An operator reads a regulator's pressure gauge through this window, which protects dial and pointer from knocks and oily dust at 5 to 50 °C; 60,000 are needed a year. Depths count forward from the body's flat front face, on the dial's centre: the gauge's case, 34 mm wide and 32 mm high, ends at 5 mm, its 27 mm square dial at 8 mm, and the pointer sweeps a 12.5 mm radius up to 9.2 mm. The cover in front has a 30 mm square opening in a wall lying between 6.4 and 8.4 mm, and above and below the opening its front is a cylinder of 46.25 mm radius about a vertical axis, 14 mm deep at the centre, with which the window should finish flush.

Clear polycarbonate suits a window that tools and elbows will hit, and injection moulding in a polished tool gives it optical faces without further work.

The lens is a shallow box, open at the back. Its front follows the cover's 46.25 mm curve, and the inside follows the same centre 1.2 mm deeper, so the wall is even and the dial isn't distorted by a change in thickness. That leaves about 1.8 mm over the tip of the pointer where the curve comes closest. The side walls are also 1.2 mm, which leaves 0.2 mm round the 27 mm dial.

At 29.8 mm square the box passes the 30 mm opening. A flange of 34 x 32 mm round its back doesn't, and at 1.3 mm thick it lies in the 1.4 mm between gauge case and cover. The cover therefore holds the lens without screws or glue. The sides have 0.6° of draft, so box and core part cleanly.

The part in CadQuery (millimetres):

```python
"""Lens."""

import cadquery as cq

DRAFT = 0.6
PLAY = 0.2
BLOCK_W = 52
SIDE = BLOCK_W / 2
COVER_EDGE = 6
COVER_CROWN = 14
COVER_WALL = 2
LENS = 30
LENS_WALL = 1.2
SCOOP_DEPTH = 8.4
CASE_DEPTH = 5


def tapered(plane, width, height, depth, draft=DRAFT):
    """A drafted rectangular pad that stands on a plane."""
    return cq.Workplane(plane).rect(width, height).extrude(depth, taper=draft)


def crown(inset, z0, z1):
    """All that lies behind the cover's curved front, less an inset; y = 0 is the body's front face."""
    rise = COVER_CROWN - COVER_EDGE
    radius = (SIDE**2 + rise**2) / (2 * rise)
    return (
        cq.Workplane("XY", origin=(0, radius - COVER_CROWN, z0))
        .circle(radius - inset)
        .extrude(z1 - z0)
    )


size, back = LENS - PLAY, cq.Plane.named("XZ", origin=(0, -CASE_DEPTH, 0))
lens = tapered(back, size, size, COVER_CROWN).intersect(crown(0, -LENS, LENS))
flange = tapered(back, LENS + 4, LENS + 2, SCOOP_DEPTH - COVER_WALL - CASE_DEPTH - 0.1)
hollow = tapered(
    back, size - 2 * LENS_WALL, size - 2 * LENS_WALL, COVER_CROWN
).intersect(crown(LENS_WALL, -LENS, LENS))

result = lens.union(flange).cut(hollow)
```
